Turning a knob on a transformer's cover must turn a pinion in the oil below. Design the shaft between them; 500 a year.

Heights from the cover's top face:

- Guide bore 14, from -43 to 23, with mouths opening to 16. The shaft goes in from below.
- Index disc on the guide, top at 25, bore 14.5.
- Pinion, bore 14, from -79 to -49, driven by a 4 mm cross pin at -72.
- Knob driven by a 4 mm cross pin at 43. It slides 8 up against a spring and is kept on by a washer and an M6 x 12 screw at 72.
- Two O-rings, 10 x 2.5, at 7 and 14, hold oil at 30 kPa.
- Up to 4 Nm from a hand that forces it.
- Little end play; rain above.

One stepped bar does it: 151 long, 13.94 across in the 14 mm bore, so it turns freely with 0.06 of play. It is turned from 304, which stays smooth under the O-rings where rain gets in, and is passivated.

The O-ring grooves are 10 across and 3.3 wide. That leaves 2 mm for a 2.5 mm cord, a squeeze of 20%.

Since the shaft enters from below, a fixed collar can only sit below the guide. It is 20 across, lies between pinion and guide with 0.2 of play, and stops the shaft from rising. A groove at 25 takes a clip that rests on the disc and stops it from sinking.

The grooves are the weakest sections: 16 x 4,000 / (π x 10³) = 20 MPa at 4 Nm. The M6 thread is 13 deep, and its drilled hole ends 9.5 mm above the upper cross pin's.

The model, in OpenSCAD:

```openscad
// Tap shaft.

$fn = 96;

E_CLIP = [20, 10, 1.2];
E_GROOVE_W = 1.25;
PITCH = 1;  // M6
TAP_ROOM = 3;  // a blind hole is drilled so many pitches beyond its thread
DRILL_POINT = 0.3;  // its point, in diameters
COVER_Z = 1094;
SWITCH_Z = 1037;
SLIDE_PLAY = 0.2;
PINION_W = 16;
PINION_HUB_H = 22;
PINION_PIN_Z = 15;
CROSS_PIN_D = 4;
SHAFT_D = 14;
SHAFT_PLAY = 0.06;
O_RING = [10, 2.5];
O_RING_ZS = [7, 14];
O_GROOVE_W = 3.3;
GLAND_H = 23;
GLAND_Z = -43;  // it bears the shaft right down to the pinion
INDEX_DISC = [116, 14.5, 2];
INDEX_TOP = GLAND_H + INDEX_DISC[2];  // a clip on the disc keeps the shaft from sinking, its collar under the gland from rising
KNOB_PIN_Z = 43;
SHAFT_TOP = 72;
DRIVE_TAP_D = 6;
DRIVE_TAP_DEPTH = 13;
JOURNAL = SHAFT_D - SHAFT_PLAY;
SHAFT_BOTTOM = SWITCH_Z - COVER_Z - PINION_HUB_H;
SHAFT_PIN_ZS = [KNOB_PIN_Z, SWITCH_Z - COVER_Z - PINION_PIN_Z];
SHAFT_COLLAR_D = 20;
SHAFT_COLLAR_Z = SWITCH_Z - COVER_Z + PINION_W / 2;
SHAFT_COLLAR_TOP = GLAND_Z - SLIDE_PLAY;
SHAFT_BEVEL = 1;
eps = 0.01;

function lower_edge(d, z, bevel) = [[d / 2 - bevel, z], [d / 2, z + bevel]];

function step(d, z, next_d) = [[d / 2, z], [next_d / 2, z]];

TAP_SHAFT = [
    [0, SHAFT_BOTTOM],
    each lower_edge(JOURNAL, SHAFT_BOTTOM, SHAFT_BEVEL),
    each step(JOURNAL, SHAFT_COLLAR_Z, SHAFT_COLLAR_D),
    each step(SHAFT_COLLAR_D, SHAFT_COLLAR_TOP, JOURNAL),
    for (z = O_RING_ZS) each concat(
        step(JOURNAL, z - O_GROOVE_W / 2, O_RING[0]),
        step(O_RING[0], z + O_GROOVE_W / 2, JOURNAL)
    ),
    each step(JOURNAL, INDEX_TOP, E_CLIP[1]),
    each step(E_CLIP[1], INDEX_TOP + E_GROOVE_W, JOURNAL),
    [JOURNAL / 2, SHAFT_TOP - 2 * SHAFT_BEVEL],
    [JOURNAL / 2 - SHAFT_BEVEL, SHAFT_TOP],
    [0, SHAFT_TOP]
];

// What drill and tap take out below z = 0.
module tapped_hole(d, pitch, depth) {
    core = d - pitch;
    floor_z = -depth - TAP_ROOM * pitch;
    rotate_extrude()
        polygon([
            [0, floor_z - DRILL_POINT * core],
            [core / 2, floor_z],
            [core / 2, -depth],
            [d / 2, -depth],
            [d / 2, eps],
            [0, eps]
        ]);
}

difference() {
    rotate_extrude()
        polygon(TAP_SHAFT);
    translate([0, 0, SHAFT_TOP])
        tapped_hole(DRIVE_TAP_D, PITCH, DRIVE_TAP_DEPTH);
    for (z = SHAFT_PIN_ZS)
        translate([0, 0, z])
            rotate([90, 0, 0])
                cylinder(d = CROSS_PIN_D, h = 2 * SHAFT_D, center = true);
}
```
